The power control on a toy guitar looks like a volume knob but is pushed, not turned. Heights are from the circuit board's top, toward the guitar's front face.

- It slides in a fixed ring: bore 23.0 mm at height 3.8, narrowing evenly to 22.8 mm at the ring's top, height 14.8.
- Below height 3.8 the ring opens to 25.8 mm, which leaves a flat ledge to hold the knob in. It is fitted from below.
- A rubber dome on the axis returns it. The dome's flat top is 5 mm across and 4.5 mm high when free; it should be preloaded by 0.3 mm.
- Travel 1.6 mm, ending on the rubber sheet round the dome, whose top is at 1.0 and may be squeezed by 0.1 mm. The dome's base is 8.4 mm across.
- A finger should find it easily, so it stands at least 4 mm above the ring, also when pressed.
- Glossy black, indoor use. Yearly need: 500,000.

A finger may press the edge, so the knob needs a long guide. Its barrel fills the whole 11 mm of bore at rest, with 0.15 mm of room a side. Pressed, its rounded shoulder dips into the ring, which leaves 10.2 mm of guide with 0.16 mm a side and lets it tip by about 1.8 degrees at most.

I mould it in black ABS, with the gloss straight from the tool. It is a hollow cap with walls of 1.6 to 2 mm, open at the bottom, so it draws without slides. The barrel tapers from 22.7 to about 22.4 mm, following the bore.

A flange 24.9 mm across catches under the ledge. Its foot rests at height 2.5 and stops at 0.9 on the rubber, which gives the 1.6 mm. A central stem reaches down to 4.2 and so presses the dome in by 0.3 mm. A solid stem, 3.4 mm at its root, would be nearly twice as thick as the 1.9 mm top it stands on, and would leave a sink mark in the gloss. So the stem is a cross of two ribs, 4 mm wide and 1.1 mm thick at the root, which is under 0.6 of the top's thickness. With 0.5 degrees of draft they are still 3.7 mm wide and 0.8 mm thick where they meet the dome's 5 mm top.

Above the ring the barrel steps in at a shoulder to a crown about 16 mm across. The top is 6 mm above the ring, and still 4.4 mm when pressed.

The part in FreeCAD (millimetres):

```python
"""Power knob. Z points toward the guitar's front face; the circuit board's top is at Z = 22 (DECK)."""

import math

import FreeCAD as App
import Part
from FreeCAD import Vector

RIB_DRAFT = 0.5
MAT = 1
DOME = 4.5
STROKE = 1.6
PRELOAD = 0.3
DECK = 22
DOME_TOP = DECK + DOME - PRELOAD
BUTTON_FOOT = DECK + MAT + STROKE - 0.1
BUTTON_CATCH = DECK + MAT + STROKE + 1.2
RING_TOP = 36.8
POWER_D = 22.5
POWER_TOP = 42.5


r, shoulder = POWER_D / 2, RING_TOP + 2.2
profile = [
    (r - 1.5, BUTTON_FOOT), (r + 1.2, BUTTON_FOOT), (r + 1.2, BUTTON_CATCH), (r + 0.1, BUTTON_CATCH),
    (r - 0.03, shoulder), (8.2, shoulder + 0.3), (7.6, POWER_TOP), (0, POWER_TOP + 0.3),
    (0, POWER_TOP - 1.6), (6, POWER_TOP - 1.7), (6.6, shoulder - 1.6), (r - 1.7, shoulder - 1.8),
]
points = [Vector(x, 0, z) for x, z in profile]
face = Part.Face(Part.makePolygon(points + points[:1]))
knob = face.revolve(Vector(0, 0, 0), Vector(0, 0, 1), 360)
for edge_r, radius in [(r - 0.03, 1.6), (8.2, 0.6), (7.6, 1.8)]:
    edges = [
        e for e in knob.Edges
        if isinstance(e.Curve, Part.Circle) and abs(e.Curve.Radius - edge_r) < 1e-3
    ]
    knob = knob.makeFillet(radius, edges)

stem_length = POWER_TOP - 1 - DOME_TOP
inset = stem_length * math.tan(math.radians(RIB_DRAFT))
ribs = []
for size in [(4, 1.1), (1.1, 4)]:  # a cross of thin ribs, against sink in the glossy top
    x, y = size[0] / 2, size[1] / 2
    # a wedge tapers along its Y, so it is built lying down and then stood up
    rib = Part.makeWedge(
        -x + inset, DOME_TOP, -y + inset, -y, -x,
        x - inset, POWER_TOP - 1, y - inset, y, x,
    )
    ribs.append(rib.rotated(Vector(0, 0, 0), Vector(1, 0, 0), 90))
knob = knob.multiFuse(ribs).removeSplitter()

result = knob
Part.show(result)
```
